Please design the hub of an omnidirectional wheel, in the hand described here. Put the origin at the wheel's middle, with z along the axle and away from the vehicle.

The axle is 15.01 mm in diameter with a 5 mm key, 32 mm long, that stands 2 mm proud. Shoulders of 20 mm diameter clamp the hub at z = ±20 mm.

Eight roller carriers are equally spaced. Each has a round-ended foot, 46 × 20 mm and 6 mm thick, with two M5 countersunk holes 34 mm apart. The foot's underside lies 26 mm inside the roller axis, and the roller axes are 65 mm from the axle. For the carrier at +x, the roller axis points along (0, −1, 1), and the foot's long side is square to it.

The wheel carries 535 N, up to 41 mm off a carrier's middle, and 21.6 N m. Four hubs a year.

The roller axes and carrier height put the seats 65 − 26 = 39 mm from the axle. I turn an 86 mm disc, 40 mm wide, from 6061-T6 and index it eight times on the mill.

Each seat is a flat-bottomed pocket, 46.1 × 20.1 mm with round ends, turned 45° to the axle. It is 4 mm deep at its middle. The 0.1 mm of play lets the foot drop in, while the pocket's walls set its angle and help the screws against the offset roller load. At 45° the pocket still ends about 0.8 mm inside each face of the hub.

Two blind M5 threads, 12 mm deep, lie 17 mm either side of each pocket's middle.

The 15.04 mm bore slides over the axle, and a broached 5 mm keyway takes the torque. At the key the force is 21.6 N m / 7.5 mm = 2.9 kN. Over 27 × 2 mm of straight flank that is 53 MPa.

The part in CadQuery (millimetres):

```python
"""Right hub."""

import math
import cadquery as cq

PITCH = {3: 0.5, 4: 0.7, 5: 0.8, 6: 1, 8: 1.25, 10: 1.5, 30: 1.5}
TAP_DRILL = {3: 2.5, 4: 3.3, 5: 4.2, 6: 5, 8: 6.8}
SLIP = 0.03
LEAD = 0.5
RING_FIT = 0.01  # the axle is this much over 15 mm
ROLLERS = 8
ROLLER_ANGLE = 45
HUB_D, HUB_W, HUB_SEAT = 86, 40, 39
BOSS_END = 10
FOOT_L, FOOT_W, FOOT_T, FOOT_SCREW, FOOT_PLAY = 46, 2 * BOSS_END, 6, 17, 0.1
AXLE_D = 15
KEY_B = 5
KEY_RISE = 2.3
SIDES = (-1, 1)


def lug_seat(hand):
    """Where the first lug, a roller carrier, stands on a hub: x along its roller axis, z outward from the axle."""
    slant = math.radians(ROLLER_ANGLE)
    return cq.Plane(
        origin=(HUB_SEAT, 0, 0),
        xDir=(0, -hand * math.sin(slant), math.cos(slant)),
        normal=(1, 0, 0),
    )


HUB_TAP, HUB_BORE = 12, AXLE_D + RING_FIT + SLIP  # it slides over the 15.01 mm axle
hand = 1

hub = (
    cq.Workplane("XY")
    .circle(HUB_D / 2)
    .circle(HUB_BORE / 2)
    .extrude(HUB_W / 2, both=True)
    .edges("%CIRCLE")
    .chamfer(LEAD)
)
keyway = cq.Workplane("XY").box(AXLE_D / 2 + KEY_RISE, KEY_B, HUB_W, centered=(False, True, True))
hub = hub.cut(keyway)

# a pocket for the lug's foot, with two M5 threads in its floor
screws = [(0, s * FOOT_SCREW) for s in SIDES]
pocket = (
    cq.Workplane(lug_seat(hand))
    .slot2D(FOOT_L + FOOT_PLAY, FOOT_W + FOOT_PLAY, 90)
    .extrude(FOOT_T)
)
drills = (
    cq.Workplane(lug_seat(hand))
    .pushPoints(screws)
    .circle(TAP_DRILL[5] / 2)
    .extrude(-(HUB_TAP + 3 * PITCH[5]))
)
threads = cq.Workplane(lug_seat(hand)).pushPoints(screws).circle(5 / 2).extrude(-HUB_TAP)
seat = pocket.union(drills).union(threads)

for k in range(ROLLERS):
    hub = hub.cut(seat.rotate((0, 0, 0), (0, 0, 1), k * 360 / ROLLERS))

result = hub
```
